A robot's upper arm is a channel driven by a servo at its right side, and its left side needs a bearing support that stands inside the channel, between side plates whose inner faces are at x ±5.5 mm. The pivot axis lies 22.5 mm above the turret's floor; the flanged bearing (4 x 9 x 4 mm, flange 1 mm) has an inner ring 5 mm long that must touch the left plate's inner face, and M3 screws come up through the floor at x 6, 7 mm ahead of the axis and 7 mm behind it. The arm swings from 40° back to 95° forward, its cross parts staying 20 mm from the axis and its side plates within 12.6 mm below it, and when blocked it pulls up with about 100 N at working reach and 220 N at full fold; 2,000 a year, indoors.

A single folded bracket gives both a wall for the bearing and a foot for the screws. It is laser-cut from 2 mm 5052, folded, then tapped and reamed in a jig.

The wall's outer face stands at x -4. With the flange against it, the bearing's inner ring reaches exactly to the side plate at x -5.5. The seat is 8.99 mm, a press fit, and the flange takes side thrust to the right; to the left only the press fit holds the bearing in the wall.

The wall is 24 mm wide and ends in a 12 mm radius round the pivot, well inside the 20 mm that the arm leaves free. The foot turns right, under the arm, and is tapped, so no nut is needed in the narrow channel.

The foot is the weak spot, since its screws stand 9 mm from the wall. On the 18 x 2 mm left beside the holes, 100 N gives 75 MPa, half of yield. At 220 N it is 165 MPa, about yield, so full fold is to be tested.

CAD program (build123d, mm):

```python
"""Pivot upright. The turret's floor lies at z 61.5 and the pivot axis at y -8, z 84; ahead is toward -y."""

from build123d import *

THICK = 2
PRESS = 0.01
LEAD_IN = 0.3
HORN_Z = 17.5
POST_H = 30
SHELL_H = POST_H + HORN_Z + THICK
SLEW = (70, 90, 10)  # 6814: bore, outside, width
DISC_Z = SHELL_H + SLEW[2]
DECK_Z = DISC_Z + THICK
SHOULDER_Y = -8
SHOULDER_Z = 84
UPPER_X = 7.5
CRANK_X = -12
PIVOT = (4, 9, 4, 10.3, 1)
PIVOT_SEAT = PIVOT[1] - PRESS
CHEEK_RIGHT, CHEEK_LEFT, UPRIGHT_X = UPPER_X + HORN_Z, CRANK_X - HORN_Z, -4
FOOT_HOLE = 10
FOOT_HOLE_Y = 16
UPRIGHT_R, UPRIGHT_FOOT, UPRIGHT_HOLE_Y = 12, 13.5, 7
FOOT_HOLES = [(x, s * FOOT_HOLE_Y) for x in (CHEEK_LEFT + FOOT_HOLE, CHEEK_RIGHT - FOOT_HOLE) for s in (-1, 1)]
FOOT_HOLES += [(UPRIGHT_X + FOOT_HOLE, SHOULDER_Y + s * UPRIGHT_HOLE_Y) for s in (-1, 1)]
CUT = Mode.SUBTRACT


def outline(*corners):
    """A polygon; a third number rounds that corner."""
    turn = sum(a[0] * b[1] - b[0] * a[1] for a, b in zip(corners, corners[1:] + corners[:1]))
    with BuildSketch() as sketch:
        Polygon(*[c[:2] for c in (corners if turn > 0 else corners[::-1])], align=None)
        for x, y, *r in corners:
            if r:
                fillet(sketch.vertices().sort_by_distance((x, y, 0))[0], r[0])
    return sketch.sketch


def holes(d, places):
    with BuildSketch() as sketch:
        with Locations(*places):
            Circle(d / 2)
    return sketch.sketch


def fold(centre, one, other, t, length, radius=None):
    """A right-angle bend about centre, from the direction one to other; it runs along one x other. Its inside radius is t unless given."""
    radius = radius or t
    with BuildPart() as bend:
        with BuildSketch(Plane(centre, x_dir=one, z_dir=Vector(one).cross(Vector(other)))):
            Circle(radius + t)
            Circle(radius, mode=CUT)
            Rectangle(radius + t, radius + t, align=Align.MIN, mode=Mode.INTERSECT)
        extrude(amount=length / 2, both=True)
    return bend.part


def mouths(piece, d):
    """The edges of the holes of that diameter."""
    return piece.edges().filter_by(GeomType.CIRCLE).filter_by(lambda e: abs(2 * e.radius - d) < 1e-3)


def outer_mouths(piece, d, x):
    """Those of them that lie x from the middle."""
    return mouths(piece, d).filter_by(lambda e: abs(abs(e.arc_center.X) - x) < 1e-3)


def standing(profile, t, radius, x, way, y, half, reach, screws):
    """An upright with its outer face at x, and a foot that is folded toward way."""
    knee = x + way * (radius + t)
    with BuildPart() as bracket:
        with BuildSketch(Plane.YZ.offset(x)):
            add(profile)
        extrude(amount=way * t)
        add(fold((knee, y, DECK_Z + radius + t), (-way, 0, 0), (0, 0, -1), t, 2 * half, radius))
        with BuildSketch(Plane.XY.offset(DECK_Z)):
            add(outline((knee, y - half), (x + way * reach, y - half, 2), (x + way * reach, y + half, 2), (knee, y + half)))
            add(holes(3, screws), mode=CUT)
        extrude(amount=t)
    return bracket.part


low = DECK_Z + 2 * THICK
with BuildSketch() as profile:
    with Locations((SHOULDER_Y, SHOULDER_Z)):
        Rectangle(2 * UPRIGHT_R, SHOULDER_Z - low, align=(Align.CENTER, Align.MAX))
        Circle(UPRIGHT_R)
        Circle(PIVOT_SEAT / 2, mode=CUT)
with BuildPart() as upright:
    add(standing(profile.sketch, THICK, THICK, UPRIGHT_X, 1, SHOULDER_Y, UPRIGHT_R, UPRIGHT_FOOT, FOOT_HOLES[4:]))
    chamfer(outer_mouths(upright, PIVOT_SEAT, -UPRIGHT_X), LEAD_IN)

result = upright.part
```
